The optical encoder at the back of a servo motor needs a cover that keeps out water jets and carries the signal socket on top. Stations run along the shaft from the motor's mounting face, y up from the axis.

It sits on a metal face at 95.5, a 60 square with corners cut back to 39 flats, over a round pilot 50.4 across and 1.5 high. Four M3 screws hold it, at (-16.2, 26.7) and its quarter turns. A foam gasket 2.5 wide, pressed to 1 mm, seals it. Inside, wires loop up to station 116.3. Nothing may pass station 135.

The socket's body is 12.6 along the shaft by 18.2 across, rounded by 9.5 at the inserts and 2.5 elsewhere, centred at station 108, from y 32 up to its collar at 35.5. Under the collar go a 1.5 mm O-ring and two threaded inserts, 3 x 4, at ±(8.6, 7) from its centre. Two 2.2 mm tapping screws at ±(-1.5, 5.3) hold it down. The air inside nears 80 °C. 100,000 a year.

Inserts, a socket well and a sealing seat in one piece at this volume call for injection moulding. PBT-GF30 V0 keeps its shape at 80 °C and doesn't feed a fire.

The mould opens along the shaft, so the drum and the foot are drafted by 1°. A slide from above forms the tower's top, the well and the insert holes. The drum is 54.6 mm across with 2 mm walls, which leaves 0.1 mm a side round the pilot. It ends at 121.5, and its inside at 119.5, about 3 mm beyond the wires. The tower runs from 96.7 to 121.3, past the room's end, and leaves 1.8 mm of plastic there. If it stopped at 119.3, the corners of the room's flat ceiling would come within 0.3 mm of the outside, too thin to fill surely or to stand a water jet. It ends 0.2 mm short of the drum, so that the rounded edges of the two cross cleanly.

The foot is 4 mm thick under the screws and follows the metal face. A recess 1 mm deep round the mouth sets the gasket's squeeze, so the screws clamp plastic on metal. At the well's mouth a gland 1.2 mm deep squeezes the O-ring by a fifth. The ring surrounds the screws and the wires, so neither can leak. Two posts in the well take the tapping screws. The insert holes are moulded at 2.7 mm, and the inserts set hot. In holes of 3 mm, as wide as the inserts themselves, they would sit loose.

The part in build123d (millimetres):

```python
"""Encoder cover."""

import math
from build123d import *

SIDE = 60
FLAT = 39  # what the corner reliefs leave of each side
RELIEF_R = 5
EDGE_R = 0.8
COVER_Z = 95.5
END_Z = 121.5
M3_CLEAR = 3.4
SCREW_EDGE = 3.3  # from a screw's centre to the two nearest edges of the foot
SCREW_FAR, SCREW_NEAR = SIDE / 2 - SCREW_EDGE, FLAT / 2 - SCREW_EDGE
POST_D = 4.8
TAPPING_PILOT = 1.75
DRAFT = 1
FOOT_T, DRUM_D, DRUM_EDGE_R, COVER_WALL = 4, 54.6, 1.2, 2
DRUM_BORE = DRUM_D - 2 * COVER_WALL
TOWER_Z, TOWER_L, TOWER_W, TOWER_Y, TOWER_EDGE_R, TOWER_CORNER_R = 108, 24.6, 25, 35.5, 0.5, 1.5
TOWER_FRONT = 96.7  # the tower closes the ceiling's corners, and ends 0.2 short of the drum
CEILING_Y, CEILING_FROM = 26, 50  # it leaves the round wall at this angle
WELL_Y, WELL_PLAY, WELL_SCREW = 32, 0.15, (-1.5, 5.3)
WELL, WELL_CORNER_R = (12.6, 18.2), (9.5, 2.5)  # the two wide corners pass the inserts
WELL_GLAND_W = 2
WELL_GLAND_DEPTH = 1.2
INSERT_SPOT, INSERT_HOLE_D, INSERT_L = (8.6, 7), 2.7, 4  # for the cable plug's M2 screws; the 3 mm inserts are set hot
GASKET_SEAT = 1
COVER_GASKET_W = 2.5
POCKET_PLAY = 0.1
SIGNAL_COLLAR_AT = TOWER_Y - WELL_Y
DOWN = (Align.CENTER, Align.CENTER, Align.MAX)


def polar(radius, angle):
    return radius * math.cos(math.radians(angle)), radius * math.sin(math.radians(angle))


def lean(height, angle):
    return height * math.tan(math.radians(angle))


def quarter_turns(x, y):
    return [(x, y), (-y, x), (-x, -y), (y, -x)]


def diagonal(x, y):
    return [(x, y), (-x, -y)]


def grown(size, by):
    """A rounded rectangle's sizes, wider all round."""
    return size[0] + 2 * by, size[1] + 2 * by, max(size[2] + by, 0.4)


def on_top(x, y, z):
    """A plane that looks up, its x along the shaft."""
    return Plane((x, y, z), x_dir=(0, 0, 1), z_dir=(0, 1, 0))


COVER_SPOTS = quarter_turns(-SCREW_NEAR, SCREW_FAR)
SIGNAL_SEAT = on_top(0, WELL_Y, TOWER_Z)
WELL_SCREW_SPOTS = diagonal(*WELL_SCREW)
INSERT_SPOTS = diagonal(*INSERT_SPOT)


def turned(points):
    """A solid of revolution about Z through (radius, z) or (radius, z, corner radius)."""
    with BuildPart() as part:
        with BuildSketch(Plane.XZ) as section:
            with BuildLine():
                Polyline(*[p[:2] for p in points], close=True)
            make_face()
            for r, z, blend in (p for p in points if len(p) == 3):
                fillet(section.vertices().sort_by_distance((r, z, 0))[0], blend)
        revolve(axis=Axis.Z)
    return part.part


def drafted_block(size, start, height, draft=DRAFT):
    """A rounded block that narrows away from start; a negative draft widens it."""
    with BuildPart() as part:
        for z, by in ((start, 0), (start + height, -lean(abs(height), draft))):
            with BuildSketch(Plane.XY.offset(z)):
                RectangleRounded(*grown(size, by))
        loft(ruled=True)
    return part.part


def cross_outline(inset=0.0):
    """The motor's section: a square with a relief for the key at each mounting bolt."""
    with BuildSketch() as outline:
        Rectangle(SIDE - 2 * inset, FLAT - 2 * inset)
        Rectangle(FLAT - 2 * inset, SIDE - 2 * inset)
        fillet(outline.vertices().sort_by_distance((0, 0, 0))[4:], EDGE_R - inset)
        fillet(outline.vertices().sort_by_distance((0, 0, 0))[:4], RELIEF_R + inset)
    return outline.sketch


def drafted_cross(parting, end, draft):
    with BuildPart() as part:
        loft([Pos(Z=parting) * cross_outline(), Pos(Z=end) * cross_outline(lean(abs(end - parting), draft))], ruled=True)
    return part.part


def cover_mouth(by=0.0):
    """The outline of the room in the cover: round, with a flat ceiling under the tower."""
    with BuildSketch() as outline:
        r, ceiling = DRUM_BORE / 2 + by, CEILING_Y + by
        x, y = polar(r, CEILING_FROM)
        corner = x - lean(ceiling - y, CEILING_FROM)
        Circle(r)
        Polygon((0, 0), (x, y), (corner, ceiling), (-corner, ceiling), (-x, y), align=None)
        fillet(outline.vertices().group_by(Axis.Y)[-1], 2 + by)
    return outline.sketch


def cover_room():
    depth = END_Z - COVER_WALL - COVER_Z
    with BuildPart() as part:
        loft([Pos(Z=COVER_Z) * cover_mouth(), Pos(Z=COVER_Z + depth) * cover_mouth(-lean(depth, DRAFT))], ruled=True)
        fillet(part.edges().group_by(Axis.Z)[-1], 0.6)
        extrude(Pos(Z=COVER_Z) * cover_mouth(COVER_GASKET_W + POCKET_PLAY), amount=GASKET_SEAT)
    return part.part


def well_outline(by=0.0):
    """The body of the encoder socket."""
    with BuildSketch() as outline:
        Rectangle(WELL[0] + 2 * by, WELL[1] + 2 * by)
        for way, r in zip((1, -1), WELL_CORNER_R):
            fillet([outline.vertices().sort_by_distance(spot)[0] for spot in diagonal(way * WELL[0], WELL[1])], r + by)
    return outline.sketch


def well_block(by, top, bottom):
    """It narrows downward."""
    with BuildPart() as part:
        loft([Pos(Z=top) * well_outline(by), Pos(Z=bottom) * well_outline(by - lean(top - bottom, DRAFT))], ruled=True)
    return part.part


r, front = DRUM_D / 2, TOWER_FRONT
with BuildPart() as part:
    add(drafted_cross(COVER_Z, COVER_Z + FOOT_T, DRAFT))
    add(turned([(0, COVER_Z), (r + 0.8, COVER_Z), (r + 0.8, COVER_Z + FOOT_T), (r, COVER_Z + FOOT_T, 0.2),
                (r - lean(END_Z - COVER_Z - FOOT_T, DRAFT), END_Z, DRUM_EDGE_R), (0, END_Z)]))
    with BuildPart() as tower:
        for z, width in ((front, TOWER_W), (front + TOWER_L, TOWER_W - 2 * lean(TOWER_L, 0.6))):
            with BuildSketch(Plane.XY.offset(z)), Locations((0, TOWER_Y)):
                Rectangle(width, TOWER_Y / 2, align=(Align.CENTER, Align.MAX))
        loft(ruled=True)
        fillet(tower.edges().filter_by(Axis.Y, tolerance=1).group_by(Axis.Z)[-1], TOWER_CORNER_R)
        fillet(tower.edges().group_by(Axis.Y)[-1].group_by(Axis.Z)[-1], TOWER_EDGE_R)
    # Well for the socket: the O-ring at its mouth surrounds the screws and the harness
    with Locations(SIGNAL_SEAT):
        add(well_block(WELL_PLAY, SIGNAL_COLLAR_AT, -DRUM_BORE / 4), mode=Mode.SUBTRACT)
        add(well_block(WELL_GLAND_W, SIGNAL_COLLAR_AT, SIGNAL_COLLAR_AT - WELL_GLAND_DEPTH), mode=Mode.SUBTRACT)
        for turn in (0, 180):
            with Locations(Rot(Z=turn) * Pos(WELL_SCREW[0], WELL_SCREW[1] + 1.5)):
                add(drafted_block((POST_D, POST_D + 3, 2), 0, CEILING_Y - WELL_Y - 1, -DRAFT))
        with Locations(*WELL_SCREW_SPOTS):
            Hole(TAPPING_PILOT / 2, DRUM_BORE / 4)
        with Locations(Pos(Z=SIGNAL_COLLAR_AT)), Locations(*INSERT_SPOTS):
            Cylinder(INSERT_HOLE_D / 2, INSERT_L + 1, align=DOWN, mode=Mode.SUBTRACT)
    add(cover_room(), mode=Mode.SUBTRACT)
    with Locations(Pos(Z=COVER_Z)), Locations(*COVER_SPOTS):
        Hole(M3_CLEAR / 2)

result = part.part
```
